We need the floor and both end walls of a small tracked vehicle's watertight hull, 100 a year. Datum: sprocket axis; x forward, y right, z up, in mm.

- Side plates, to be joined on watertight: inner faces 165.9 apart, from x 68 to 450 and z −45 to 113. Their tops bend outward, outer radius 6.2.
- Lid: 10 wide foam bands across the hull on z 113, centred on x 83 and 435.
- Rear wall, outer face x 68: two motors inside, gearboxes outside, each on a flat 1 mm rubber gasket, at y ±45, z 35. Spigot 40; four M5 at ±15 across, ±37 up.
- Front wall, outer face x 450, z 62: 22 mm switch at y −52, 16 mm socket at y 52.
- Floor: M4 fixings for the equipment inside, nothing standing out below; x: y. 420: 74. 416: −74, −12, −1, 61. 386: −67, −33, −20, 14, 27, 61, 74. 327 and 237: ±72.

At 10 g each motor pulls with 162 N and the battery with 206 N. Expect rain, mud and stones.

The tub must be tight, stand knocks from below and hold its openings in place. I make it from one strip of 3.04 mm 5052-H32, cut on the laser and folded four times at 3.2 mm inside radius. This alloy bends and welds well. Floor and walls then have no seam between them; only the two long edges to the side plates are welded. At the four top corners the beads fill the hollow beside the side plates' bends and are dressed flat, so that the foam seals across them.

The wall tops turn inward as 24 mm flanges. They stiffen the walls and carry the foam. Each band starts 10 mm in from the wall's face, clear of the bend's 6.2 mm outer radius.

The rear wall is clamped between motor flange and gearbox, so it needs no doubler. Its 41 mm holes clear the 40 mm spigots, which find the gearboxes directly, and 6 mm holes leave the M5 screws free. The gearboxes' gaskets seal round both.

The sixteen floor holes are 4 mm for press-in studs, which shut them and leave the belly smooth.

CAD program (CadQuery, mm):

```python
"""Hull tub. The nose points to -x, so the brief's x values are negative here; y and z are the brief's."""

import cadquery as cq

SHEET = 3.04
SHEET_R = 3.2
SIDES = (-1, 1)  # left, right
HULL_X, HULL_HALF, HULL_Z = (-450, -68), 86, (-45, 113)
HULL_IN = HULL_HALF - SHEET
END_FLANGE = 24
GEAR_Y = 45
WORM_Z = 35
GEAR_SPIGOT = 40
MOTOR_BOLTS = (30, 74)
MOTOR_HOLE, MOTOR_SCREW_HOLE = GEAR_SPIGOT + 1, 6
BATTERY_X = -282
TRAY_STUDS = [(x, y) for x in (-45, 45) for y in (-72, 72)]
FLOOR_STUD_D = 4
BAY_X = -416
FUSE_Y = -43
CONTACTOR_Y = 30
BAY_STUDS = 31
ROW_X, ROW_Y, ROW_STUDS = -386, (-50, -3, 44), 17  # board fuse, charge fuse and charge diode
TAP_X, TAP_Y = -403, 74  # precharge fuse, lengthwise beside the contactor
PANEL_Z, PANEL_Y, PANEL_HOLES = 62, (-52, 52), (22.3, 16.2)  # main switch and GX16 charging socket


def corners(a, b):
    return [(x * a / 2, y * b / 2) for x in SIDES for y in SIDES]


MOTOR_SCREWS = [(side * GEAR_Y + y, WORM_Z + z) for side in SIDES for y, z in corners(*MOTOR_BOLTS)]
FLOOR_STUDS = [(x, y + way * half) for x, row, half in ((BAY_X, (FUSE_Y, CONTACTOR_Y), BAY_STUDS), (ROW_X, ROW_Y, ROW_STUDS)) for y in row for way in SIDES]
FLOOR_STUDS += [(TAP_X + way * ROW_STUDS, TAP_Y) for way in SIDES]
SHELF_STUDS = [(BATTERY_X + x, y) for x, y in TRAY_STUDS]

length, height = HULL_X[1] - HULL_X[0], HULL_Z[1] - HULL_Z[0]
middle_x, middle_z = sum(HULL_X) / 2, sum(HULL_Z) / 2

# bent sheet: a rounded tube, open between the two end flanges
inside = (
    cq.Workplane("XY", origin=(middle_x, 0, middle_z))
    .box(length - 2 * SHEET, 4 * HULL_IN, height - 2 * SHEET)
    .edges("|Y")
    .fillet(SHEET_R)
)
opening = cq.Workplane("XY", origin=(middle_x, 0, HULL_Z[1])).box(length - 2 * END_FLANGE, 4 * HULL_IN, 4 * SHEET)
tub = (
    cq.Workplane("XY", origin=(middle_x, 0, middle_z))
    .box(length, 2 * HULL_IN, height)
    .edges("|Y")
    .fillet(SHEET_R + SHEET)
    .cut(inside)
    .cut(opening)
)

front = cq.Workplane("YZ", origin=(HULL_X[0], 0, 0))
rear = cq.Workplane("YZ", origin=(HULL_X[1] - SHEET, 0, 0))
floor = cq.Workplane("XY", origin=(0, 0, HULL_Z[0]))

for y, d in zip(PANEL_Y, PANEL_HOLES):
    tub = tub.cut(front.moveTo(y, PANEL_Z).circle(d / 2).extrude(SHEET))
tub = (
    tub.cut(rear.pushPoints([(side * GEAR_Y, WORM_Z) for side in SIDES]).circle(MOTOR_HOLE / 2).extrude(SHEET))
    .cut(rear.pushPoints(MOTOR_SCREWS).circle(MOTOR_SCREW_HOLE / 2).extrude(SHEET))
    .cut(floor.pushPoints(FLOOR_STUDS + SHELF_STUDS).circle(FLOOR_STUD_D / 2).extrude(SHEET))
)

result = tub
```
